- Upper bearing for the output shaft of a toy-car servo.
- Shaft: acetal, 5.96 mm, swinging 90 degrees each way. It enters from below, and its 6.8 mm shoulder bears on the bush's lower end.
- Side load: 40 N at stall.
- Housing: ABS roof with a boss of 8.5 mm outside. The seat can be moulded to suit the bush, but at least 0.7 mm of plastic must stay round it, and it may be 1.7 mm deep from the boss's lower face.
- The bush must not turn or drop out.
- A little grease, dust, no water.
- 200,000 a year.

Acetal running straight in the ABS roof would wear the hole, so the shaft gets a metal ring. Free-cutting brass tube suits: little has to be removed, and thrust face, seat and bore are cut in one chucking, so they run true to each other.

The bore is 6.0 mm, which gives the shaft 0.04 mm of play. Outside it is 7.0 mm, pressed into a slightly smaller seat; the 0.5 mm wall leaves 0.75 mm of plastic in the boss. A length of 1.6 mm fits the depth allowed. Less the chamfer, 40 N over 5.96 x 1.5 mm is 4.5 MPa, low for acetal on brass.

Both outer rims have 0.1 mm chamfers, so the bush enters its seat without shaving it. The bore is chamfered at the lower end only, where the shaft comes in.

With a smooth outside, the press alone couldn't be relied on to keep the bush from turning, because ABS creeps and the grip slackens. So the outside has a fine straight knurl, 7.0 mm over the crests, which bite 0.025 mm deep into a 6.95 mm seat. At a friction of 0.2 the shaft drags on the bush with 40 N x 0.2 x 3 mm = 24 N mm; 72 crests, biting over 1.4 mm of length, pass that to the ABS at under 3 MPa. The grooves are 0.08 mm deep, so they run out in the chamfers and leave the thrust face whole, with 0.42 mm of wall under them. They are cut, not rolled, and before the bore is finished, so the thin wall isn't squeezed out of round. The shaft's shoulder, close below, keeps the bush from dropping out.

CAD program (CadQuery, mm):

```python
"""Output bush."""

import cadquery as cq

FIT = 0.05  # margin on the radius that tells the outer rims from the bore's
BUSH_BORE, BUSH_D, BUSH_L, BUSH_CHAMFER = 6, 7, 1.6, 0.1
KNURL_GROOVES, KNURL_DEPTH = 72, 0.08  # shallower than the chamfers, so that the end faces stay whole

bush = (
    cq.Workplane("XY")
    .circle(BUSH_D / 2)
    .circle(BUSH_BORE / 2)
    .extrude(BUSH_L)
    .edges("%CIRCLE")
    .filter(lambda e: e.radius() > BUSH_BORE / 2 + FIT or e.Center().z < BUSH_L / 2)
    .chamfer(BUSH_CHAMFER)
)

# Straight knurl that keeps the bush from turning: V grooves, cut by the edges of square bars
bars = (
    cq.Workplane("XY")
    .polarArray(BUSH_D / 2 + (2 ** 0.5 - 1) * KNURL_DEPTH, 180 / KNURL_GROOVES, 360, KNURL_GROOVES)
    .polygon(4, 2 * 2 ** 0.5 * KNURL_DEPTH)
    .extrude(BUSH_L)
)

result = bush.cut(bars)
```
